Two small switches in a valve gearbox must sit at the right distance from a cam, and this part carries them. Datum: the cam's axis, with y towards the rear and heights from the shelf that the part lies on.

- Shelf: flat and supported from y 50 to 65, where the housing's wall rises, with M4 holes at (±14, 57) for pan-head screws.
- Earth terminal: 8 mm across, screwed straight to the shelf at (0, 57), its lead leaving to the rear. Leave it free.
- Switches: stacked, 12.8 mm together, underside at height 3. Two M2 × 16 screws pass down through them at (±4.75, 34).
- A fixed round boss of 22 mm radius stands about the cam's axis.

The fitter must be able to shift the switches 1 mm either way along y. Forces are a few newtons; the space is greasy but dry. 4,000 a year.

A flat plate of 3 mm galvanised sheet sets the switches' height and needs no bending. It is laser cut, then drilled and tapped in a jig, so the M2 holes stay accurate. The switch screws reach 3.2 mm below the switches and so use the full thickness of thread.

The plate is 39 mm wide and runs from y 26 to 63.5. Its front overhangs the shelf to carry the switches, and still clears the boss by 3 mm when shifted fully forward.

The two M4 screws pass through slots 4.5 mm wide that allow 1 mm of travel either way. The 8 mm screw heads bear on both sides of the slots in every position.

An 11 mm notch, open to the rear, surrounds the earth terminal. It leaves 1.5 mm beside and in front of the terminal, so the plate can be shifted without loosening the earth.

CAD program (CadQuery, mm):

```python
"""Switch plate."""

import cadquery as cq

SWITCH_Y = 31.8
SWITCH_HOLES = [(x, SWITCH_Y + 2.2) for x in (-4.75, 4.75)]
PLATE_W, PLATE_FROM, PLATE_TO, PLATE_T, PLATE_R, PLATE_HOLE = 39, 26, 63.5, 3, 3, 4.5
PLATE_SCREWS, PLATE_SHIFT = [(-14, 57), (14, 57)], 1  # slots beside the leads, to set the switches' trip point either way
CASE_EARTH = (0, 57)
NOTCH_W = 11

plate = (
    cq.Workplane("XY")
    .moveTo(0, (PLATE_FROM + PLATE_TO) / 2)
    .rect(PLATE_W, PLATE_TO - PLATE_FROM)
    .extrude(PLATE_T)
    .edges("|Z")
    .fillet(PLATE_R)
)
plate = (
    plate.pushPoints(PLATE_SCREWS)
    .slot2D(2 * PLATE_SHIFT + PLATE_HOLE, PLATE_HOLE, 90)
    .cutThruAll()
)
plate = (
    plate.pushPoints([(0, PLATE_TO)])
    .slot2D(2 * (PLATE_TO - CASE_EARTH[1]) + NOTCH_W, NOTCH_W, 90)
    .cutThruAll()
)
plate = plate.pushPoints(SWITCH_HOLES).circle(2 / 2).cutThruAll()

result = plate
```
